- Job: the turning shell of a bicycle's front hub. It joins 21 spokes and a brake rotor to two bearings. 20,000 a year.
- Datum: the wheel's middle plane.
- Bearings: 15 x 24 x 5 mm, from 24 to 29 mm out on each side. The axle between them is 17.4 mm thick.
- Rotor carrier, on the left: it slides onto a 35 mm boss with 30 round flutes, 2 mm wide on a 35.4 mm circle, and seats 30.1 mm out. A lockring with a 30.5 x 1.058 mm thread holds it from outside and needs 6 mm of thread.
- Spokes: 2 mm wire with 3.8 mm heads, up to about 1,100 N each. The rim is centred.
- Braking torque: 206 Nm.
- Rain and salt.

The rotor pushes the left flange inward: its middle lies 19 mm from the centre, while the right one can stand at 31 mm. With equal spoke numbers, laced as here, the left side would need 1.4 times the right side's tension. I put 14 holes on the left and 7 on the right, which brings the two within about 28%: the radial spokes have their heads outside and leave the right flange on its inner side, 27.3 mm from the centre, so each left spoke has 27.3 / (2 x 19) = 72% of a right one's tension, about 790 N against 1,100 N. The left holes are on a 56 mm circle for crossed spokes, which carry the braking torque. The right ones, on 44 mm, are for radial spokes.

The shell is turned from 7075-T6 bar. On the flutes' flanks, 0.8 mm high and 8 mm long, 206 Nm presses with about 63 MPa. The flutes leave 1.45 mm of wall over the lockring's thread.

The bearing seats are 23.99 mm for a light press fit and are masked when the shell is anodised. Between them the bore narrows to 22 mm, which gives each bearing a shoulder and clears the axle.

The model, in CadQuery:

```python
"""Front hub."""

import cadquery as cq

FRONT_SPACING = 100
SPOKES = 21
SPOKE_HOLE = 2.5
STEP = 360 / SPOKES
FLANGE_T, CROSS_R, CROSS_Z, RADIAL_R, RADIAL_Z = 3, 28, 17.5, 22, -32.5  # hole circles and lower faces of the front hub's flanges
LACING = {"outer": (CROSS_R, -1.25 * STEP, CROSS_Z), "inner": (CROSS_R, 3.25 * STEP, CROSS_Z), "radial": (RADIAL_R, -0.5 * STEP, RADIAL_Z)}
ROTOR_T = 1.8
ROTOR_INSET = 10.5
ROTOR_TURN = 13.5
FRONT_ROTOR = FRONT_SPACING / 2 - ROTOR_INSET
CARRIER_HUB = 8.5
CARRIER_SEAT = -ROTOR_T / 2 - CARRIER_HUB
ROTOR_SPLINE = (30, 17.7, 2)
BOSS_R, BOSS_H, CAP_LENGTH, HUB_BEARING_W, SEAT_R = 17.5, 8, 21, 5, 11.995  # bearings 6802
LOCK_D = 30.5
LOCK_PITCH = 1.058
HUB_THREAD = 7
FRONT_BEARINGS = [-FRONT_SPACING / 2 + CAP_LENGTH, FRONT_SPACING / 2 - CAP_LENGTH - HUB_BEARING_W]

# The hub shell's outside and its bore, from right to left.
seat = FRONT_ROTOR + CARRIER_SEAT
end, lock = seat + BOSS_H, LOCK_D / 2
right, left = FRONT_BEARINGS
cross, radial = CROSS_R + 4, RADIAL_R + 4
start, a, b = RADIAL_Z - 3, RADIAL_Z, CROSS_Z
outside = [
    (15, start), (15, a),
    (radial, a), (radial, a + FLANGE_T),
    (14.5, a + FLANGE_T), (14.5, b),
    (cross, b), (cross, b + FLANGE_T),
    (19.5, b + FLANGE_T), (19.5, seat),
    (BOSS_R, seat), (BOSS_R, end),
]
bore = [
    (SEAT_R, start), (SEAT_R, right + HUB_BEARING_W),
    (11, right + HUB_BEARING_W), (11, left),
    (SEAT_R, left), (SEAT_R, end - HUB_THREAD - 2),
    (lock - LOCK_PITCH / 2, end - HUB_THREAD - 2), (lock - LOCK_PITCH / 2, end - HUB_THREAD),
    (lock, end - HUB_THREAD), (lock, end),
]
hub = cq.Workplane("XZ").polyline(outside + bore[::-1]).close().revolve(360, (0, 0, 0), (0, 1, 0))

# Spoke holes through the flanges
for r, angle, z in LACING.values():
    holes = (
        cq.Workplane("XY", origin=(0, 0, z))
        .polarArray(r, angle, 360, SPOKES // 3)
        .circle(SPOKE_HOLE / 2)
        .extrude(FLANGE_T)
    )
    hub = hub.cut(holes)

# Rotor spline on the boss
count, spline_r, flute_d = ROTOR_SPLINE
flutes = (
    cq.Workplane("XY", origin=(0, 0, seat))
    .polarArray(spline_r, ROTOR_TURN + 180 / count, 360, count)
    .circle(flute_d / 2)
    .extrude(BOSS_H)
)

result = hub.cut(flutes)
```
